The side brush of a robot vacuum is driven through a flat gearbox, and this is its middle gear, which turns on a fixed 2 mm steel pin. On one side, 16 mm away, runs the motor's brass pinion: module 0.5, 10 teeth, profile shift +0.35, 4,600 rpm, at a height of 6.5 to 10.5 mm. On the other side, 16.5 mm away, the acetal output gear has 56 teeth of module 0.5, shift -0.35, at 3.2 to 6.6 mm, and above it its shaft goes on, 4 mm thick. The pin's seats leave the height from 3 to 10.2 mm. The brush stalls at 0.1 N m. Supply 200,000 a year, two for each robot, to run greased for the robot's life.

Centre distances and mates settle the teeth: 2 x 16/0.5 − 10 = 54 for the wheel and 2 x 16.5/0.5 − 56 = 10 for the pinion. The shifts mirror those of the mates, and +0.35 gives the small pinion thicker roots.

Both are moulded as one piece, so no joint has to carry torque. PA6 runs well against brass on one side and acetal on the other; two acetal gears would wear each other sooner.

The pinion lies below, at 3.4 to 7 mm, and the wheel above, at 7 to 9.8. The wheel thus passes 0.4 mm over the output gear, and its tip clears the output shaft by 16.5 − 13.8 − 2 = 0.7 mm.

At stall the pinion's teeth carry 0.1 N m/14 mm = 7 N over 3.2 mm of width, about 15 MPa. The 2.2 mm bore leaves nearly 1 mm of wall under the roots. A hub from 3.2 to 10 mm gives 0.2 mm of play at each end.

The model, in CadQuery:

```python
"""Brush cluster."""

import math
import cadquery as cq


def cos(degrees):
    return math.cos(math.radians(degrees))


def tan(degrees):
    return math.tan(math.radians(degrees))


LEAD = 0.3
PIN_BORE = 2.2
SHIFT, BACKLASH = 0.35, 0.06
BRUSH_STAGES = [(0.5, 10, 54), (0.5, 10, 56)]


def teeth(module, count, shift, first, z0, z1):
    """An involute spur of 20 degrees from z0 to z1, with a tooth at the angle first."""
    pitch = module * count / 2
    base, tip, root = pitch * cos(20), pitch + module * (1 + shift), pitch - module * (1.25 - shift)
    start = max(base, root)
    undercut = root < base - 0.05
    low = root if undercut else start

    def flank(r, middle, side):
        pressure = math.acos(min(1, base / r))
        half = (math.pi / 2 + 2 * shift * tan(20) - BACKLASH) / count + tan(20) - math.radians(20) - math.tan(pressure) + pressure
        angle = math.radians(middle) + side * half
        return r * math.cos(angle), r * math.sin(angle)

    step, radii = 360 / count, (start, start + 0.4 * (tip - start), tip)
    outline = cq.Workplane("XY", origin=(0, 0, z0)).moveTo(*flank(low, first, -1))
    for i in range(count):
        middle = first + i * step
        up, down = [flank(r, middle, -1) for r in radii], [flank(r, middle, 1) for r in radii]
        if i:
            outline = outline.lineTo(*flank(low, middle, -1))
        if undercut:
            outline = outline.lineTo(*up[0])
        outline = outline.threePointArc(up[1], up[2]).lineTo(*down[2]).threePointArc(down[1], down[0])
        if undercut:
            outline = outline.lineTo(*flank(root, middle, 1))
    return outline.close().extrude(z1 - z0)


def pinion(stage, z0, z1):
    """A stage's pinion, with a tooth toward -x."""
    return teeth(stage[0], stage[1], SHIFT, 180, z0, z1)


def gear(stage, z0, z1):
    """A stage's wheel, with a gap toward +x."""
    return teeth(stage[0], stage[2], -SHIFT, 180 / stage[2], z0, z1)


stages = BRUSH_STAGES
k = 0
wheel = (7, 9.8)
small = (3.4, 7)
z0 = 3.2
z1 = 10

boss = cq.Workplane("XY", origin=(0, 0, z0)).circle(4 / 2).extrude(z1 - z0)

result = (
    gear(stages[k], *wheel)
    .union(pinion(stages[k + 1], *small))
    .union(boss)
    .faces(">Z")
    .workplane(origin=(0, 0, z1))
    .cskHole(PIN_BORE, PIN_BORE + 2 * LEAD, 90)
)
```
